Base of a 60 g indoor toy quadcopter that may fall 1.5 m. Datum: craft centre, floor z 0, nose −y; mm. Yearly need: 100,000.

- Motors: 7×16, axes (±36,±36), tops z 26.2; two 0.58 leads each.
- Propellers: 46 across, z 31, guarded sideways.
- Motor covers: 8.8 caps from z 23.2; loops on three sides, bars under 20.5; 3 wide tails over the leads, rising 15° inward, 20° off x, loops 15.5 out.
- Upper shell: seam z 32.5, but z 30.8 in the ducts, where its lips of 50 bore carry the guards on up past the blades; 2.8 bosses end at z 29 at (±42,0), (0,±46), (±58.5,±53.5); 1.4 screws from below.
- Flight board: underside z 28.2; 1.4 screws at (±11.5,10), (−11.5,−10), (0,28.6); 1.5 locating hole (11.5,−10).
- Battery case: 9 wide hooks at y −23.5 and 39, barbs z 24.3; 6×0.8 tabs at x ±11.3; 6.2×4.2 socket at (0,24).
- Light strips: 2.7 high from z 29, 280° round each guard.
- Power button: 4 across, (15.7,0).
- Feet: 3.0 bores, z 2–5.6.

One moulding has to hold motors, board and battery in line and still give in a crash, so it is polypropylene with walls of about 0.8 mm. The guards are hollow rings with a 50 mm bore, which leaves 2 mm at the blade tips.

Each motor pod hangs on three struts that rise at 15°. Two are 1 mm wide, to keep the air path open. The third is 3 mm wide and has a 1.5 mm channel for the leads. Three ribs at 6.8 mm grip the 7 mm can and crush to suit its tolerance. Small catches on pod and strut take the cover's loops, and a plain 3.4 mm peg below stretches the foot.

Tubes in the floor bring the screw heads up inside. The four body tubes have seats 0.6 mm deep that locate the upper shell. Six forked ribs behind each duct wall hold a light strip, and a stop stands at each of its ends.

The model, in build123d:

```python
"""Lower frame."""

import functools
import math
from build123d import *

ARM = 36  # motor axis from each centre line
OUTLINE = [(51.5, 0), (66.3, 12.5), (66.3, 50.5), (46.7, 66.3), (14, 66.3), (0, 55.5)]
WALL = 0.8
RIB = 0.75
SKIN = 0.7
BELLY = 23.5
WAIST = 28.8
SEAM = 32.5
FLOOR = BELLY + SKIN
FRAME_SIDE = [(BELLY, 1.7), (25, 0.15), (WAIST, 0), (SEAM, 0.1)]  # height, step in from the outline
FRAME_ROOM = [(FLOOR, 2), (25.3, 0.9), (SEAM + 1, 0.8)]
CREST = 3.2  # the funnels of the ducts begin so far inside the outline
THROAT_R, GROOVE_R = 25, 25.25  # a duct at its narrowest, and in the groove of its seam
DUCT_BACK_R = 25.8
THROAT = (27.3, 30.1)
DUCT_SEAM = 30.8
BELLY_CREASES = [(8.8, 58), (8.8, 24.7), (24.7, 8.8), (57, 8.8)]
STRUT_TURN, STRUT_RISE = 20, 15  # the wide strut from the x axis; the slope of all three
STRUT_ROOT, STRUT_END, STRUT_DEPTH = 5, 29, 3.6
STRUT_W, WIDE_STRUT_W, CHANNEL_W, CHANNEL_DEPTH = 1, 3, 1.5, 1.7
POD_D, POD_TOP, POD_KNEE, POD_TIP = 8.8, 23.2, 8.4, 5.6
POD_BORE, POD_RIBS = 7.02, 6.8  # at its foot; between three straight ribs that the 7 mm can crushes
WELL_D, WELL_FLOOR, RISER_R = 5.8, 7.9, 4.9  # room for the leads under and beside the motor
STUB_D = 3.4
STUB_END = 2
LUG_DROP, LUG_OUT, LUG_W = 2.5, 0.4, 1.5  # catches for the motor cover, so low that its loops strain 5 %
CAP_TOP = 27
LOOP_PLAY = 0.1
TAIL_LOOP_R = 15.5
FOOT_D = 5.4
MOTOR_L = 16
MOTOR_TOP = CAP_TOP - WALL
ROTORS = [("front left", 1, -1, -1, 44), ("rear left", 1, 1, 1, -41), ("rear right", -1, 1, -1, 44), ("front right", -1, -1, 1, -26)]
SMALL_PILOT = 1.1
SMALL_CLEAR = 1.6
SMALL_HEAD_ROOM = 2.9
RING_SCREW_R, RING_SCREW_TURN = 28.5, 38  # from a duct's centre, in its outer corner and outside the light strip's keepers
BODY_SCREWS = [(42, 0), (-42, 0), (0, 46), (0, -46)]
BOSS_JOINT, BOSS_D, SCREW_TUBE_D, BOSS_SEAT = 29, 2.8, 4.5, 0.6
BOARD_Z = 28.2
BOARD_SCREWS = [(11.5, 10), (-11.5, 10), (-11.5, -10), (0, 28.6)]  # the last stands right behind the cell's socket
BOARD_PINS, BOARD_PIN_D = [(11.5, -10)], 1.4
CELL_SOCKET_Y = 24
POWER_X = 15.7
POWER_D = 4
STRIP_ARC = 280
STRIP_MIDDLE = 40
STRIP_FORKS, STRIP_SLOT, STRIP_KEEPER, STRIP_STOP = 6, 1, 2, 0.7  # forks a strip, their gap and height, and the height of the end stops
STRIP_TAIL, STRIP_REACH = 10, 28.8  # degrees by which a strip runs on past its last forks, and the radius to which its stops reach
CASE_HALF = [(8, -23.5), (11.7, -20), (11.7, 20), (8, 26), (8, 39)]  # its tail holds the plug and the loops of the cell's leads
CASE_PLAY = 0.1
LATCH_W = 9
LATCH_T = 1.8
LATCH_BARB = 1.1
CASE_TAB = (6, 1.6)  # length and height of the two tabs that keep knocks off the latches
UP = (Align.CENTER, Align.CENTER, Align.MIN)


def slope(degrees):
    return math.tan(math.radians(degrees))


def polar(r, degrees, centre=(0, 0)):
    return centre[0] + r * math.cos(math.radians(degrees)), centre[1] + r * math.sin(math.radians(degrees))


def both_sides(half):
    """A whole outline from its right half, which runs from -y to +y."""
    return [*half, *[(-x, y) for x, y in half[::-1] if x]]


def inset(points, step):
    """An anticlockwise polygon with every side moved inward."""
    moved = []
    for a, b, c in zip(points[-1:] + points[:-1], points, points[1:] + points[:1]):
        p, q = (Vector(u[1] - v[1], v[0] - u[0]).normalized() for u, v in ((a, b), (b, c)))
        corner = Vector(b) + (p + q) * step / (1 + p.dot(q))
        moved.append((corner.X, corner.Y))
    return moved


def level(points, z):
    return Wire.make_polygon([(x, y, z) for x, y in points])


def ruled(*wires):
    return Solid.make_loft(list(wires), ruled=True)


def turned(profile):
    """A profile of (radius, height) turned about z."""
    return Solid.revolve(Face(Wire.make_polygon([(r, 0, z) for r, z in profile])), 360, Axis.Z)


def slab(profile, y0, y1):
    """A profile of (x, z) drawn from y0 to y1."""
    return Solid.extrude(Face(Wire.make_polygon([(x, y0, z) for x, z in profile])), (0, y1 - y0, 0))


def rib(profile, thick, draft=0.6):
    """A profile of (x, z) that is so thick at its top, and grows downward."""
    top = max(z for _, z in profile)
    return ruled(*[Wire.make_polygon([(x, side * (thick / 2 + (top - z) * slope(draft)), z) for x, z in profile]) for side in (-1, 1)])


def post(d, z0, z1, draft=0.8):
    """A round post, d across at its free end z0, that grows toward its root z1."""
    return turned([(0, z0), (d / 2, z0), (d / 2 + abs(z1 - z0) * slope(draft), z1), (0, z1)])


def pilot(d, z0, z1, draft=0.0):
    """A cored hole with a lead-in at its mouth z0."""
    mouth = z0 + math.copysign(0.3, z1 - z0)
    return turned([(0, z0), (d / 2 + 0.2, z0), (d / 2, mouth), (d / 2 - abs(z1 - mouth) * slope(draft), z1), (0, z1)])


def at(points, shape):
    return [Pos(x, y) * shape for x, y in points]


def left_and_right(shape):
    return [shape, shape.mirror(Plane.YZ)]


def four_corners(shape):
    return [*left_and_right(shape), *left_and_right(shape.mirror(Plane.XZ))]


PLAN = both_sides([(x, -y) for x, y in OUTLINE[:0:-1]] + OUTLINE)
PLAN_CORNERS = slice(len(OUTLINE), len(OUTLINE) + 4)  # the four outer corners of one duct
PODS = [Pos(sx * ARM, sy * ARM) * Rot(0, 0, math.degrees(math.atan2(-sy * slope(STRUT_TURN), -sx))) for _, sx, sy, _, _ in ROTORS]
RING_SCREWS = [(sx * x, sy * y) for x, y in [polar(RING_SCREW_R, RING_SCREW_TURN, (ARM, ARM))] for _, sx, sy, _, _ in ROTORS]
SHELL_SCREWS = RING_SCREWS + BODY_SCREWS


def funnel(creases, z, r, circle_z, grow=0.0):
    """The facets that lead from the many-sided crest round a duct to its round bore."""
    corners = inset(inset(PLAN, CREST)[PLAN_CORNERS] + creases, -grow)
    turns = [math.degrees(math.atan2(y - ARM, x - ARM)) for x, y in corners]
    point = lambda turn: (*polar(r, turn, (ARM, ARM)), circle_z)
    arcs = [Edge.make_three_point_arc(point(a), point(a + (b - a) % 360 / 2), point(b)) for a, b in zip(turns, turns[1:] + turns[:1])]
    return ruled(level(corners, z), Wire(arcs))


def strut_top(r):
    return POD_TOP + (r - STRUT_ROOT) * slope(STRUT_RISE)


def strut(width, start):
    """Widest beside the catches, where the mould parts."""
    section = both_sides([(width / 2 - 0.08, -STRUT_DEPTH), (width / 2, -LUG_DROP), (width / 2 - 0.03, 0)])
    return ruled(*[Wire.make_polygon([(r, y, strut_top(r) + z) for y, z in section]) for r in (start, STRUT_END)])


def riser(width, reach, z0, z1):
    """The bulge beside a motor in which its leads rise, or the slot in it."""
    shape = lambda less: [(0, less - width / 2), (reach - less, less - width / 2), (reach - less, width / 2 - less), (0, width / 2 - less)]
    return ruled(level(shape((z1 - z0) * slope(0.6)), z0), level(shape(0), z1))


def peg_side(d):
    """The side of the foot's peg, or of its hole, from the tip up."""
    return [(d / 2 - 0.3, STUB_END), (d / 2 - 0.03, STUB_END + 0.6), (d / 2, POD_TIP)]


@functools.cache
def pod_body():
    """A motor pod with its three struts and its catches."""
    r, lug = POD_D / 2, POD_TOP - LUG_DROP
    catch = lambda x, z: [(x - 0.5, z), (x + LUG_OUT, z), (x + LUG_OUT, z + 0.15), (x, z + 1.2), (x - 0.5, z + 1.2)]
    side_catch = ruled(*[Wire.make_polygon([(x, y, z) for y, z in catch(WIDE_STRUT_W / 2, strut_top(x) - LUG_DROP)])
                         for x in (TAIL_LOOP_R - LUG_W / 2, TAIL_LOOP_R + LUG_W / 2)])
    with BuildPart() as pod:
        with BuildSketch(Plane.XZ):
            Polygon((0, STUB_END), *peg_side(STUB_D), (FOOT_D / 2 - 0.3, POD_TIP),
                    (r - 0.13, POD_KNEE), (r, lug), (r - 0.04, POD_TOP), (0, POD_TOP), align=None)
        revolve(axis=Axis.Z)
        add(riser(WIDE_STRUT_W, RISER_R + WALL, WELL_FLOOR - WALL, lug - 0.4))
        add(strut(WIDE_STRUT_W, r - 0.7))
        with PolarLocations(0, 2, 120, 240):
            add(strut(STRUT_W, r - 0.5))
        with PolarLocations(0, 3, 90, 270):
            add(slab(catch(r, lug), -LUG_W / 2, LUG_W / 2))
        add([side_catch, side_catch.mirror(Plane.XZ)])
    return pod.part


@functools.cache
def pod_room():
    """The motor's seat, and the way of its leads down, round, up and along the wide strut."""
    seat, bore, floor = MOTOR_TOP - MOTOR_L, POD_BORE / 2, lambda x: strut_top(x) - CHANNEL_DEPTH
    with BuildPart() as room:
        with BuildSketch(Plane.XZ):
            Polygon((0, STUB_END + 1), (0.7, STUB_END + 1), (0.8, POD_TIP + 0.9), (WELL_D / 2 - 0.1, WELL_FLOOR), (WELL_D / 2, seat), (bore, seat),
                    (bore + 0.125, POD_TOP), (bore + 0.125, CAP_TOP), (0, CAP_TOP), align=None)
        revolve(axis=Axis.Z)
        with PolarLocations(0, 3, 60):
            add(slab([(POD_RIBS / 2, seat), (bore + 0.5, seat), (bore + 0.5, POD_TOP), (bore + 0.15, POD_TOP), (POD_RIBS / 2, POD_TOP - 1)], -0.35, 0.35), mode=Mode.SUBTRACT)
        add(riser(CHANNEL_W - 0.02, RISER_R, WELL_FLOOR, floor(RISER_R)))
        add(slab([(0, floor(0) - 0.6), (RISER_R, floor(0) - 0.6), (RISER_R + 0.6, floor(RISER_R + 0.6)), (STRUT_END, floor(STRUT_END)), (STRUT_END, SEAM), (0, SEAM)],
                 -CHANNEL_W / 2, CHANNEL_W / 2))
        notch = (THROAT_R - 1, DUCT_BACK_R + 1)  # the motor cover's tail ends in the duct's wall
        add(slab([(notch[0], strut_top(notch[0])), (notch[1], strut_top(notch[1])), (notch[1], SEAM), (notch[0], SEAM)],
                 -WIDE_STRUT_W / 2 - LOOP_PLAY, WIDE_STRUT_W / 2 + LOOP_PLAY))
    return room.part


@functools.cache
def frame_body(room=False):
    """The lower frame's outside without its pods, or the room in it."""
    side = FRAME_ROOM if room else FRAME_SIDE
    low, top = THROAT[0] + 0.45 * room, SEAM + 2
    bore = [(DUCT_BACK_R + 0.06, low), (DUCT_BACK_R, BOSS_JOINT), (DUCT_BACK_R, top)] if room else [(THROAT_R, low), (THROAT_R, THROAT[1]), (GROOVE_R, DUCT_SEAM), (GROOVE_R, top)]
    with BuildPart() as body:
        for z, step in side:
            with BuildSketch(Plane.XY.offset(z)):
                Polygon(*inset(PLAN, step), align=None)
        loft(ruled=True)
        add(four_corners(funnel(BELLY_CREASES, side[0][0], bore[0][0], low, 0.45 * room)), mode=Mode.SUBTRACT)
        with Locations(*PODS):
            add(turned([(0, low), *bore, (0, top)]), mode=Mode.SUBTRACT)
    return body.part


def frame_windows():
    """Openings in the floor, as (x, y, width, length): the battery's socket, and the latches and tabs of its case."""
    length = LATCH_T + LATCH_BARB + 0.4
    latch = [(0, y - math.copysign(length / 2 - CASE_PLAY, y), LATCH_W + 0.3, length) for y in (CASE_HALF[0][1], CASE_HALF[-1][1])]
    tabs = [(side * (CASE_HALF[1][0] - WALL / 2), 0, WALL + 0.4, CASE_TAB[0] + 2 * CASE_PLAY) for side in (1, -1)]
    return [(0, CELL_SOCKET_Y, 6.8, 4.8), *latch, *tabs]


def strip_forks():
    """Ribs behind a duct's wall. Its light strip stands on the forks and springs out against their keepers; one rib stops each end, and one ties the screw's tube to the wall."""
    keeper, out = DUCT_BACK_R + STRIP_SLOT, DUCT_BACK_R + STRIP_SLOT + SKIN
    top = BOSS_JOINT + STRIP_KEEPER
    fork = rib([(THROAT_R, BELLY), (out + 0.1, BELLY), (out, top), (keeper + 0.25, top), (keeper + 0.03, top - 0.5), (keeper, BOSS_JOINT), (THROAT_R, BOSS_JOINT)], RIB)
    stop = rib([(THROAT_R, BELLY), (STRIP_REACH + 0.1, BELLY), (STRIP_REACH, BOSS_JOINT + STRIP_STOP), (THROAT_R, BOSS_JOINT + STRIP_STOP)], RIB)
    tie = rib([(THROAT_R, BELLY), (keeper, BELLY), (keeper, BOSS_JOINT), (THROAT_R, BOSS_JOINT)], RIB)
    forks = [Rot(0, 0, STRIP_MIDDLE + (STRIP_ARC - 2 * STRIP_TAIL) * (k / (STRIP_FORKS - 1) - 0.5)) * fork for k in range(STRIP_FORKS)]
    stops = [Rot(0, 0, STRIP_MIDDLE + end * STRIP_ARC / 2) * Pos(0, end * (RIB / 2 + 0.05)) * stop for end in (1, -1)]
    return [shape for one in (*forks, *stops, Rot(0, 0, RING_SCREW_TURN) * tie) for shape in four_corners(Pos(ARM, ARM) * one)]


with BuildPart() as room:
    add(frame_body(room=True))
    add(at(RING_SCREWS, post(SCREW_TUBE_D, BOSS_JOINT, BELLY)), mode=Mode.SUBTRACT)
    add(at(BODY_SCREWS, post(SCREW_TUBE_D, BOSS_JOINT + BOSS_SEAT, BELLY)), mode=Mode.SUBTRACT)
    add(at(BOARD_SCREWS + BOARD_PINS, post(BOSS_D, BOARD_Z, BELLY)), mode=Mode.SUBTRACT)
    add(strip_forks(), mode=Mode.SUBTRACT)
    add(at(BOARD_PINS, post(BOARD_PIN_D - 0.3, BOARD_Z + 1.4, BOARD_Z, 5)), mode=Mode.SUBTRACT)
with BuildPart() as frame:
    add(frame_body())
    with Locations(*PODS):
        add(pod_body())
        with Locations((0, 0, DUCT_SEAM)):
            Cylinder(DUCT_BACK_R + 0.2, 3, align=UP, mode=Mode.SUBTRACT)
    add(room.part, mode=Mode.SUBTRACT)
    with Locations(*PODS):
        add(pod_room(), mode=Mode.SUBTRACT)
    add(at(SHELL_SCREWS, post(SMALL_HEAD_ROOM, BOSS_JOINT - 1, BELLY - 1)), mode=Mode.SUBTRACT)
    with Locations(*[(x, y, BOSS_JOINT) for x, y in SHELL_SCREWS]):
        Cylinder(SMALL_CLEAR / 2, 3, mode=Mode.SUBTRACT)
    add(at(BODY_SCREWS, post(BOSS_D + 0.15, BOSS_JOINT, BOSS_JOINT + 1, 12)), mode=Mode.SUBTRACT)  # seats that locate the shell
    add(at(BOARD_SCREWS, pilot(SMALL_PILOT, BOARD_Z, FLOOR)), mode=Mode.SUBTRACT)
    with BuildSketch(Plane.XY.offset(BELLY)):  # openings in the floor
        for x, y, width, length in frame_windows():
            with Locations((x, y)):
                Rectangle(width, length)
        with Locations((POWER_X, 0)):
            Circle(POWER_D / 2 + 0.2)
    extrude(amount=SKIN, mode=Mode.SUBTRACT)

result = frame.part
```
